- Datum: centre line of a stacker's mast; X 0 at the rear face of its top cross plate, z 0 at that plate's lower edge. X runs forward.
- Purpose: holds the fixed ends of two lifting chains and keeps two cylinders from rising.
- Cross plate: X 0 to 20, with M10 threads in its lower edge at X 10, y ±40 and ±115.
- Chain anchors: M16 studs at X −20, y ±95, each pulling up with 7.5 kN.
- Cylinders: 50 in diameter at X −51, y ±165, already standing when this part is fitted from the front. Each has a 58 collar whose top is at z −20.2, and a foot that stands 15 deep in a hole in the mast's foot plate.
- A sensor lead passes in an M20 × 1.5 gland at X −43, y 117.
- The moving carriage passes at y ±216 and behind X −89; a guard stands at X 21.
- 150 a year, indoors.

The chains pull upward, so the shelf goes under the cross plate and is pressed against it; the screws do not carry the lift. The pull acts 20 mm behind the plate's rear edge and the screws sit 10 mm in front of it. They therefore share 15 × 20 / 10 = 30 kN, or 7.5 kN each, which M10 screws bear.

Laser-cut S355, 15 mm thick, leaves a nominal 5.2 mm over the cylinders' collars. If only 60 mm of width resists each chain's 150 N·m, the stress is 67 MPa.

Plate of 20 mm would leave only 0.2 mm there. Rolled plate can be 1 mm over size, and the height of the welded mast scatters as well, so such a shelf might not go in over the collars. With 15 mm the cylinders can rise a nominal 5.2 mm, which leaves 9.8 mm of their 15 mm feet in their holes. The screws are M10 × 30, so 15 mm of each is in the cross plate.

Two slots of 50.6 open to the rear, so the shelf slides round the standing barrels, and the 58 collars cannot pass up through them. The plate is 416 wide, which leaves 8 mm to the carriage on each side. It ends 18 mm in front of the carriage's cross members.

The part in CadQuery (millimetres):

```python
"""Anchor shelf, drawn where it stands in the truck: the brief's X 0 is x = 193 here, and its z 0 is z = 1850."""

import cadquery as cq

SIDES = (-1, 1)
MAST_HALF = 350
MAST_TOP = 2080
CHANNEL_WALL = 16
ROLLER_W = 30
ROLLER_PLAY = 0.5
SIDE_ROLLER_PROUD = 2
ROLLER_SHIM_T = 0.5  # chosen at fitting to set the play
STUB_COLLAR = (55, 8)
ROLLER_SEAT = STUB_COLLAR[1] + ROLLER_SHIM_T
MAST_STEP = CHANNEL_WALL + ROLLER_PLAY + SIDE_ROLLER_PROUD + ROLLER_W + ROLLER_SEAT
CARRIAGE_HALF = MAST_HALF - 2 * MAST_STEP
TIE_X, TOP_TIE_Z, TOP_TIE_T = 193, (MAST_TOP - 230, MAST_TOP - 110), 20
RAM_AT = (142, 165)
BARREL_D = 50
ANCHOR_SHELF_Z, ANCHOR_SHELF_HOLES = (TOP_TIE_Z[0] - 15, TOP_TIE_Z[0]), (-115, -40, 40, 115)  # 5.2 over the cylinders' collars
SHEAVE_AT = (130, 100, MAST_TOP - 57)
CHAIN_R = 43
CHAIN_Y = 95
GUARD_X = 214
RUNNER_T = 20
CLEAR = {3: 3.4, 4: 4.5, 5: 5.5, 6: 6.6, 8: 9, 10: 11, 12: 13.5, 16: 17.5}

RAM_PLACES = [(RAM_AT[0], s * RAM_AT[1]) for s in SIDES]
CHAIN_X = (SHEAVE_AT[0] - CHAIN_R, SHEAVE_AT[0] + CHAIN_R)
TOP_TIE_X = TIE_X + TOP_TIE_T / 2
SHELF_LEAD_AT = (150, 117)
GLAND_D = 20

(z, top), rear, notch = ANCHOR_SHELF_Z, RAM_AT[0] - 20, BARREL_D + 0.6
front = GUARD_X - 1

result = (
    cq.Workplane("XY", origin=(0, 0, top))
    .pushPoints([((rear + front) / 2, 0)])
    .rect(front - rear, 2 * (CARRIAGE_HALF - RUNNER_T - 8))
    .extrude(z - top)
    .edges("|Z")
    .fillet(4)
    .pushPoints([(x - 20, y) for x, y in RAM_PLACES])
    .slot2D(40 + notch, notch)
    .cutThruAll()
    .pushPoints([(CHAIN_X[1], s * CHAIN_Y) for s in SIDES])
    .hole(CLEAR[16])
    .pushPoints([(TOP_TIE_X, y) for y in ANCHOR_SHELF_HOLES])
    .hole(CLEAR[10])
    .pushPoints([SHELF_LEAD_AT])
    .hole(GLAND_D)
)
```
